- Joins a robot's upper arm to the drive that twists it. Datum: the drive's output face, with distances down the arm.
- The drive is fixed from below: pilot 44 mm, six M3 threads on a 54 mm circle, its seat 7 mm from the datum, its body 62 mm across.
- The link above ends at the datum and must clear this part by 1 mm. It has a curved groove, 3.5 mm deep, at 27 mm radius, for a 6 mm stop pin 10 mm long.
- Below, a tube 82 mm outside and 75 mm inside begins at 24 mm. It has six M4 clearance holes, 6 mm from its end, evenly spaced and one of them in line with the stop pin.
- Loads: 28 N m of twist, up to 54 N m of bending, 1 kN on the stop pin.
- Yearly number: 20. Indoor use.

Everything here is round about one axis, so the collar is a cup turned from 6061, with the holes drilled afterwards.

The floor is 6 mm thick and fills the space between the 1 mm gap and the drive's seat. The M3 heads sink into it. The stop pin is pressed in between two of these screws, flush at the back, and stands 3 mm into the groove.

The outside is 82 mm, like the tube. At 24 mm it steps down to 74.96 mm for a lap 12 mm long. This fit centres the tube but doesn't carry the bending: with 0.04 mm of play over 12 mm, the tube would tilt 0.2° before the lap took hold. The screws carry it, by friction. Six M4 threads go radially into the lap, whose wall is 5.5 mm thick. The twist loads each with 28 / 0.0375 / 6 = 124 N, and bending loads the worst placed with 2 x 54 / 0.0375 / 6 = 480 N along the arm, together 496 N. Screws of class 10.9, tightened to 3 N m, clamp with about 3 / (0.2 x 0.004) = 3750 N each, and at a friction of 0.15 hold 560 N.

The bore of 64 mm leaves 1 mm round the drive.

The model, in FreeCAD:

```python
"""Twist collar. z runs down the arm from the drive's output face, so the model stands upside down."""

import math
import FreeCAD as App
import Part
from FreeCAD import Vector

M3_CLEAR = 3.4
M3_COUNTERBORE = 6.5
LEAD = 0.5                    # lead-in chamfer
PLAY = 0.04                   # off the diameter of a pilot or a glued seat
ARM_PIN_D = 6
OUTER = 62
WALL = 6
PILOT = 44
CASE_PCD = 54
CASE_M = 3
LINK_GAP = 1                  # between a link on the output face and the wall that carries the drive
TWIST_AT = 84
COLLAR_END = 108
ARM_D = 82
SLEEVE_BORE = 75
LAP = 12


def ring(pcd, count, start=0):
    """Points evenly spaced on a circle."""
    turns = [math.radians(start + k * 360 / count) for k in range(count)]
    return [(pcd / 2 * math.cos(t), pcd / 2 * math.sin(t)) for t in turns]


def turned(*profile):
    """Revolves corners (diameter, z); a third number chamfers that corner."""
    corners, points = [Vector(p[0] / 2, 0, p[1]) for p in profile], []
    for k, (p, corner) in enumerate(zip(profile, corners)):
        if len(p) > 2:
            for q in (corners[k - 1], corners[(k + 1) % len(corners)]):
                points.append(corner + (q - corner).normalize() * p[2])
        else:
            points.append(corner)
    section = Part.Face(Part.makePolygon(points + points[:1]))
    return section.revolve(Vector(0, 0, 0), Vector(0, 0, 1), 360)


def holes(points, d, a, b):
    return [Part.makeCylinder(d / 2, b - a, Vector(x, y, a)) for x, y in points]


def bore(d, mouth, floor):
    """A seat with a lead-in."""
    inward = math.copysign(LEAD, floor - mouth)
    return turned((0, mouth), (d + 2 * LEAD, mouth), (d, mouth + inward), (d, floor), (0, floor))


COLLAR_H = COLLAR_END - TWIST_AT

wall, lap = LINK_GAP + WALL, SLEEVE_BORE - PLAY
collar = turned((0, LINK_GAP), (ARM_D, LINK_GAP, 1), (ARM_D, COLLAR_H, LEAD), (lap, COLLAR_H), (lap, COLLAR_H + LAP, LEAD),
                (OUTER + 2, COLLAR_H + LAP, LEAD), (OUTER + 2, wall), (0, wall))

# Pilot bore and screw holes in the wall that carries a drive
case_screws = ring(CASE_PCD, 6, 30)
case_seat = LINK_GAP + CASE_M + 0.2    # where the heads of a drive's case screws bear, sunk in the wall
collar = collar.cut(bore(PILOT, wall, LINK_GAP))
collar = collar.cut(holes(case_screws, M3_CLEAR, LINK_GAP, wall))
collar = collar.cut(holes(case_screws, M3_COUNTERBORE, LINK_GAP, case_seat))

# Reamed hole between a drive's case screws; the pin is pressed in flush with the back of the wall
collar = collar.cut(holes(ring(CASE_PCD, 1), ARM_PIN_D, LINK_GAP, wall))

collar = collar.cut([Part.makeCylinder(4 / 2, ARM_D - 25, Vector(25 * x, 25 * y, COLLAR_H + LAP / 2), Vector(x, y, 0))
                     for x, y in ring(2, 6)])

result = collar
Part.show(result)
```
